An autosampler's rack is turned by a 10 mm wide T2.5 belt from a 24-tooth motor pulley, at 6.75 to 1 and up to 2.8 N m, and we need the driven pulley, 1,500 a year. Take the face of the support ring under its hub as datum: the shaft is 25.01 mm with an 8 x 7 x 12 key standing 15.5 mm from the axis, and its shoulder is 14 mm up; the belt runs from 7 mm below to 3 above; and a bearing housing 70 mm across ends only 1 mm below. A 0.5 mm code disc with a 39.2 mm centre hole lies flat at 4 mm up, with three evenly spaced M3 x 5 screws on radius 30 and a 4 mm dowel on radius 50, in line with the key and midway between two screws, and must always fit the same way.

24 x 6.75 gives 162 teeth, so the pulley is 128.4 mm across. The belt has to run beside the top of the bearing housing, which makes it a cup: a rim 12 mm wide hangs down round the housing from a 4 mm web. Its recess is 116 mm across and leaves over 4 mm of rim behind the grooves.

It is turned from aluminium 6061, light enough not to load the motor, and the grooves are hobbed. At 2.8 N m the belt pulls 43 N.

The hub is 14 mm long and fills the space between support ring and shoulder, so it can't shift along the shaft. It is 39 mm across and centres the code disc. The bore is 25.04 mm, a close slide on the shaft, with a broached keyway to 15.8 mm. Three M3 threads go through the web; the 5 mm screws end 0.5 mm above the bearing housing, and longer ones would scrape it. The dowel in line with the key fixes the disc's angle, but alone it would let the disc fit turned over too, with its home notch 24 degrees out of place, and a mark wouldn't prevent that. Its place is given, so a second dowel, 4 x 6 mm, goes into the web on radius 40, a quarter turn anticlockwise from the first as seen from above, and stands 2 mm out of it. Turned over, the disc has its hole for this dowel on the opposite side of the axis, and can't lie flat. The disc's designer is asked for that hole, 5 mm wide, so that the first dowel alone still sets the angle. This must be settled before either part is made, for without the hole the disc can't lie flat either way up.

The model, in build123d:

```python
"""Large pulley. Its z = 0 is the rim's lower face, 8 mm below the support ring's face; PULLEY_Z, PULLEY_HUB_Z and SHOULDER_Z are heights in the autosampler."""

import math
from collections import namedtuple
from build123d import *

Z = Vector(0, 0, 1)
UPRIGHT = (Align.CENTER, Align.CENTER, Align.MIN)
PITCH = {3: 0.5, 4: 0.7, 5: 0.8, 6: 1}


def polar(r, angle):
    return r * math.cos(math.radians(angle)), r * math.sin(math.radians(angle))


def lean(height, angle=1):
    return height * math.tan(math.radians(angle))


DOWEL_D = 4
SPINDLE_D = 25
BELT_PITCH, BIG_TEETH, SMALL_TEETH, BELT_LINE = 2.5, 162, 24, 0.27  # T2.5, good for 72 N on the small pulley against 43; the cords lie BELT_LINE outside the tips
GROOVE_W = 1.83
GROOVE_FLANK = 18
HOB_MODULE = 0.8
BIG_R, SMALL_R = (n * BELT_PITCH / math.tau - BELT_LINE for n in (BIG_TEETH, SMALL_TEETH))
PULLEY_Z, PULLEY_W, PULLEY_WEB, PULLEY_RIM, PULLEY_HUB_D = 66, 12, 4, 6, 39
PULLEY_HUB_Z, SHOULDER_Z = PULLEY_Z + PULLEY_W - PULLEY_WEB, 88
KEY_W = 8
KEYWAY_TO = 15.8
DISC_SCREWS = [polar(30, 60 + 120 * k) for k in range(3)]
DISC_DOWEL = (50, 0)
DISC_GUARD = (0, 40)  # a second dowel, off the line through axis and first: the disc can't lie flat turned over
Bore = namedtuple("Bore", "at along d depth tap thread sink", defaults=(0, 0, 0))


def tapped_through(at, along, m, thickness):
    return Bore(Vector(at), along, m - PITCH[m], thickness, m, thickness)


def plain(at, along, d, depth):
    return Bore(Vector(at), along, d, depth)


def drill(holes):
    for hole in holes:
        with Locations(Plane(hole.at, z_dir=hole.along)):
            Cylinder(hole.d / 2, hole.depth, align=UPRIGHT, mode=Mode.SUBTRACT)
            if hole.tap:
                Cylinder(hole.tap / 2, hole.thread, align=UPRIGHT, mode=Mode.SUBTRACT)
            if hole.sink:
                Cone(hole.sink / 2, 0, hole.sink / 2, align=UPRIGHT, mode=Mode.SUBTRACT)


def profile(*points, plane=Plane.XZ):
    """A polygon; on the usual plane, a half section (r, z) to revolve."""
    with BuildSketch(plane) as sketch:
        Polygon(*points, align=None)
    return sketch.sketch


def oblong(x0, x1, y0, y1, r=0, plane=Plane.XY):
    with BuildSketch(plane) as sketch:
        with Locations(((x0 + x1) / 2, (y0 + y1) / 2)):
            RectangleRounded(x1 - x0, y1 - y0, r) if r else Rectangle(x1 - x0, y1 - y0)
    return sketch.sketch


def circles(places, d, z=0):
    with BuildSketch(Plane.XY.offset(z)) as sketch:
        with Locations(*places):
            Circle(d / 2)
    return sketch.sketch


TIGHT_D = SPINDLE_D + 0.01


def toothed(radius, teeth, depth, z=0):
    floor, mouth = GROOVE_W / 2 - lean(depth, GROOVE_FLANK), GROOVE_W / 2
    with BuildSketch(Plane.XY.offset(z)) as sketch:
        Circle(radius)
        with PolarLocations(radius, teeth):
            Polygon((-depth, -floor), (0, -mouth), (0, mouth), (-depth, floor), align=None, mode=Mode.SUBTRACT)
    return sketch.sketch


PULLEY_BORE = TIGHT_D + 0.03
PULLEY_HUB = (PULLEY_HUB_Z - PULLEY_Z, SHOULDER_Z - PULLEY_Z)
PULLEY_HOLES = [tapped_through((x, y, PULLEY_W), -Z, 3, PULLEY_WEB) for x, y in DISC_SCREWS]
PULLEY_PINS = [plain((x, y, PULLEY_W), -Z, DOWEL_D, PULLEY_WEB) for x, y in (DISC_DOWEL, DISC_GUARD)]
PULLEY_RECESS = 2 * round(BIG_R - PULLEY_RIM)

low, high = PULLEY_HUB
bore = PULLEY_BORE / 2
with BuildPart() as pulley:
    extrude(toothed(BIG_R, BIG_TEETH, 2.25 * HOB_MODULE), PULLEY_W)
    extrude(circles([(0, 0)], PULLEY_RECESS), PULLEY_W - PULLEY_WEB, mode=Mode.SUBTRACT)
    extrude(circles([(0, 0)], PULLEY_HUB_D, low), high - low)
    revolve(profile((0, low), (bore, low), (bore, high - 0.6), (bore + 0.6, high), (0, high)), mode=Mode.SUBTRACT)
    extrude(oblong(0, KEYWAY_TO, -KEY_W / 2, KEY_W / 2), high, mode=Mode.SUBTRACT)
    drill(PULLEY_HOLES + PULLEY_PINS)

result = pulley.part
```
